The door of a concealed hinge swings on this pin. It passes through both walls of a thin steel cup and the eye of the arm between them. Datum: pivot axis, midway between the walls.

- Walls: 0.8 mm thick, inner faces 7.5 mm to each side, with 3.1 mm holes.
- Eye: 12.6 mm wide, bearing over 3.3 mm at each end, 3.1 mm bore.
- Load: about 260 N across the pin from the closing spring, while the door swings through 106 degrees, for 40,000 cycles.
- The walls must not be pinched together, or the arm binds.
- Room outside the walls ends at a round bore of 17.5 mm radius. Its axis is 12.8 mm from the pivot and square to it.
- The pin goes in from one side at final assembly and must stay in for good.
- Quantity: 2,000,000 a year, for indoor use.

Bending governs the strength: 130 N × 3.25 mm / 2.65 mm³ = 160 MPa, which a 3 mm steel shank bears. Fitting the ends beside the bore, and closing one of them without pinching the cup, decide the shape.

A semi-tubular rivet does both. Its hollow tail, with a 0.4 mm wall, rolls over at low force before the shank can swell and jam in the eye. The shank is 16.7 mm long under the head, against 16.6 mm over the walls, which leaves 0.1 mm of end play. A chamfer on the tail helps it find the holes.

The head is 4.2 mm across, 0.6 mm high and rounded, and stays about 0.2 mm inside the bore. A 5 mm head would touch it. The rolled tail is 4.1 mm across.

It is cold headed from C10C wire and nickel plated. The steel must stay soft to rivet, so some wear in the eye is accepted and has to be tested.

The part in OpenSCAD (millimetres):

```openscad
/*
Pivot pin, drawn as riveted.

The origin is on the pin's axis at the underside of the head, and the shank runs to -Z.
The brief's datum, midway between the walls, is at Z = -8.35 with the end play shared equally.
*/

$fn = 96;
eps = 0.01;

FIT = 0.1;
CUP_T = 0.8;
NECK_W = 15;
PIVOT_D = 3;
PIVOT_HEAD = 4.2;
PIN_HEAD_H = 0.6;
PIN_EDGE_R = 0.4;
TUBE_WALL = 0.4;
TUBE_SUNK = 0.4;
CLINCH = 1.1;  // the rolled tail is CLINCH wider than the shank
CLINCH_H = 0.4;
LEAD_IN = 0.2;
PIVOT_GRIP = NECK_W + 2 * CUP_T + FIT;
riveted = true;
d = PIVOT_D;
head = PIVOT_HEAD;
grip = PIVOT_GRIP;

bore = d - 2 * TUBE_WALL;
clinch = d + CLINCH;
tail = riveted ? CLINCH_H : CLINCH_H * (pow(clinch, 2) - pow(bore, 2)) / (pow(d, 2) - pow(bore, 2));

// Half section of a disc with its upper rim eased; a single step makes a chamfer.
module disc_profile(r, h, edge, steps = $fn / 4) {
    polygon([
        [0, 0],
        [r, 0],
        for (i = [0 : steps])
            let (a = 90 * i / steps)
            [r - edge + edge * cos(a), h - edge + edge * sin(a)],
        [0, h]
    ]);
}

module pin() {
    rotate_extrude()
        difference() {
            union() {
                disc_profile(head / 2, PIN_HEAD_H, PIN_EDGE_R);
                translate([0, -grip - eps])
                    square([d / 2, grip + 2 * eps]);
                translate([0, -grip])
                    mirror([0, 1])
                        disc_profile((riveted ? clinch : d) / 2, tail, LEAD_IN,
                                     riveted ? $fn / 4 : 1);
            }
            translate([-eps, -grip - tail - eps])
                square([bore / 2 + eps, TUBE_SUNK + tail + eps]);
        }
}

pin();
```
